Design the driven half of a centrifugal clutch, which passes a small engine's torque to a toothed belt. At idle it stands still while the shaft turns inside it.

Heights are from the shoulder under the shaft's bearing seat.
- Shaft: 15 mm diameter over 28 mm of height; bearings 15 × 24 × 5 mm.
- Clutch shoes: from 30 to 43 mm, on a hub of 17.6 mm diameter that reaches down to the upper bearing at 28 mm, working in a bonded friction liner of 57.9 mm outside and 54 mm inside diameter, 16 mm long.
- Belt: HTD 5M, 20 mm wide, its middle at 12 mm. The mating pulley has 42 teeth, and the ratio needs 26 here.
- A flange plate closes the belt's lower side, with three M3 clearance holes on a 15 mm radius.
- Surrounding duct: 33 mm from the axis.
- 5.5 N m at 9,400 rpm; warm, dusty air.

Quantity: 200 a year.

Bell and pulley turn together, so I make them one piece and save a joint that would have to carry 5.5 N m and stay true at 9,400 rpm. The liner takes the rubbing, which allows aluminium; 7075 gives firm belt teeth and threads.

The bearings sit at the two ends of the 28 mm seat. The belt, pulling 5.5 / 0.0207 = 266 N, runs between them and doesn't overhang. Between the seats the bore narrows to 21 mm, which gives both outer rings a shoulder.

The cup is 62 mm outside and 58 mm inside, so it clears the duct by 2 mm. Its floor stands out beyond the 40.2 mm pulley and guides the belt's upper edge. Three M3 threads hold the lower flange.

It is turned first. The 26 grooves are then drilled in an oversize rim, opened by milling the outside away, and their tips rounded. That needs no special hob.

The part in CadQuery (millimetres):

```python
"""Clutch bell. Bell and engine pulley in one."""

import math
import cadquery as cq

BELT_PITCH = 5
SMALL_PULLEY = 26
PULLEY_W = 24
GROOVE_R, GROOVE_DEPTH, TIP_R = 1.6, 2.1, 0.5  # HTD 5M pulley
PITCH = {3: 0.5}  # ISO coarse
GRIPPED = 0.01
EDGE = 0.3  # lead-in on each outer corner


def pulley_d(teeth):
    return teeth * BELT_PITCH / math.pi - 1.14  # HTD 5M


def pulley(teeth):
    """Round grooves that flare through the radii of the tips, so that the belt's teeth roll in."""
    r = pulley_d(teeth) / 2
    grooves = (
        cq.Workplane("XY")
        .polarArray(r - GROOVE_DEPTH + GROOVE_R, 0, 360, teeth)
        .circle(GROOVE_R)
        .extrude(PULLEY_W)
    )
    return cq.Workplane("XY").circle(r).extrude(PULLEY_W).cut(grooves).edges("|Z").fillet(TIP_R)


def tapped(d, depth):
    """A blind tapped hole, up from the origin. It ends in the drill's point."""
    r, core = d / 2, d / 2 - PITCH[d] / 2
    end = depth + 2 * PITCH[d]
    return (
        cq.Workplane("XZ")
        .polyline([(0, 0), (r, 0), (r, depth), (core, depth), (core, end), (0, end + 0.6 * core)])
        .close()
        .revolve(360, (0, 0), (0, 1))
    )


BELL_FLOOR = 28
BELL_H = 44
BELL_D, BELL_BORE = 62, 58
SEAT_R = (24 - GRIPPED) / 2
WAIST_R = 21 / 2

bell = (
    cq.Workplane("XY", origin=(0, 0, PULLEY_W))
    .circle(BELL_D / 2)
    .extrude(BELL_H - PULLEY_W)
    .edges("%CIRCLE")
    .chamfer(EDGE)
)

bore = (
    cq.Workplane("XZ")
    .polyline([
        (0, 0),
        (SEAT_R + EDGE, 0),
        (SEAT_R, EDGE),
        (SEAT_R, 5),
        (WAIST_R + EDGE, 5),
        (WAIST_R, 5 + EDGE),
        (WAIST_R, BELL_FLOOR - 5 - EDGE),
        (WAIST_R + EDGE, BELL_FLOOR - 5),
        (SEAT_R, BELL_FLOOR - 5),
        (SEAT_R, BELL_FLOOR - EDGE),
        (SEAT_R + EDGE, BELL_FLOOR),
        (BELL_BORE / 2, BELL_FLOOR),
        (BELL_BORE / 2, BELL_H - EDGE),
        (BELL_BORE / 2 + EDGE, BELL_H),
        (0, BELL_H),
    ])
    .close()
    .revolve(360, (0, 0), (0, 1))
)

flange_hole = tapped(3, 6).val()
flange_holes = (
    cq.Workplane("XY")
    .polarArray(15, 0, 360, 3)
    .eachpoint(lambda loc: flange_hole.moved(loc))
)

result = pulley(SMALL_PULLEY).union(bell).cut(bore).cut(flange_holes)
```
